The driver of a floor scrubber stands with the left foot in a steel well, and needs grip there with wet, sometimes oily shoes. The well's floor is 254 mm long and 178 mm wide. Take the front inner corner as datum. The front wall rises from the floor with an inside radius of 5 mm, and the rear edge rolls down with an outside radius of 10 mm. Upright plates are welded along both long sides.

A round foot pedal, 104 mm across with a base 3 mm thick, is screwed to the floor 159 mm back and 73 mm out from the datum, and must stay removable. The driver weighs up to 100 kg. One is needed per machine, 400 a year.

Wet and oily soles call for rubber that oil doesn't swell, so this is studded NBR matting, 4 mm thick over the studs and glued down. A steel-rule die cuts the outline and the pedal's opening in one stroke, and it is a simple tool for a flat part.

Smooth rubber is slippery under water or oil, so the top has round studs 1 mm high and 10 mm across, at a pitch of 15 mm. The sole bears on the studs, and the liquid goes into the gaps between them, 5 mm at the narrowest. The sheet under the studs is 3 mm thick, level with the pedal's base. The die cuts through any stud in its way, so the pattern needn't be lined up with it, and stock matting with studs near this size does as well.

The mat is 234 × 167 mm, smaller than the floor so that it lies flat everywhere. It stops 8 mm from the front wall, clear of the 5 mm bend, and 12 mm from the rear edge, before the floor rolls down at 10 mm. Gaps of 5 and 6 mm along the sides leave room for the weld fillets.

The opening for the pedal is 106 mm, 1 mm larger all round, so the pedal comes off without lifting the mat. At its narrowest the rubber beside the opening is 15 mm wide. The corners are rounded to 8 mm, because a sharp one would peel first.

CAD program (CadQuery, mm):

```python
"""Left mat, drawn in the machine's coordinates: x runs to the rear, -y outward and z up.
The datum, the front inner corner of the well's floor, is at (131, -107, 240)."""

import cadquery as cq

BAY_Y = 295
RAIL_T = 10
RAIL_Y = BAY_Y - RAIL_T
SILL_X = 131
STEP_Z = 240
STEP_REAR_X = 385
HUMP_Y = 107
MAT_T = 4  # over the studs
STUD_D = 10
STUD_H = 1
STUD_PITCH = 15
PEDAL_AT = (290, -180)
PEDAL_D = 104

x0, x1 = SILL_X + 8, STEP_REAR_X - 12
y0, y1 = -(RAIL_Y - 6), -(HUMP_Y + 5)
mid_x, mid_y = (x0 + x1) / 2, (y0 + y1) / 2

sheet = (
    cq.Workplane("XY", origin=(mid_x, mid_y, STEP_Z))
    .box(x1 - x0, y1 - y0, MAT_T - STUD_H, centered=(True, True, False))
    .edges("|Z")
    .fillet(8)
)

# The studs give the grip; the pedal's opening is cut through them
studs = (
    cq.Workplane("XY", origin=(mid_x, mid_y, STEP_Z + MAT_T - STUD_H))
    .rarray(STUD_PITCH, STUD_PITCH, 15, 11)
    .circle(STUD_D / 2)
    .extrude(STUD_H)
)
opening = (
    cq.Workplane("XY", origin=(*PEDAL_AT, STEP_Z))
    .circle((PEDAL_D + 2) / 2)
    .extrude(MAT_T)
)

result = sheet.union(studs).cut(opening)
```
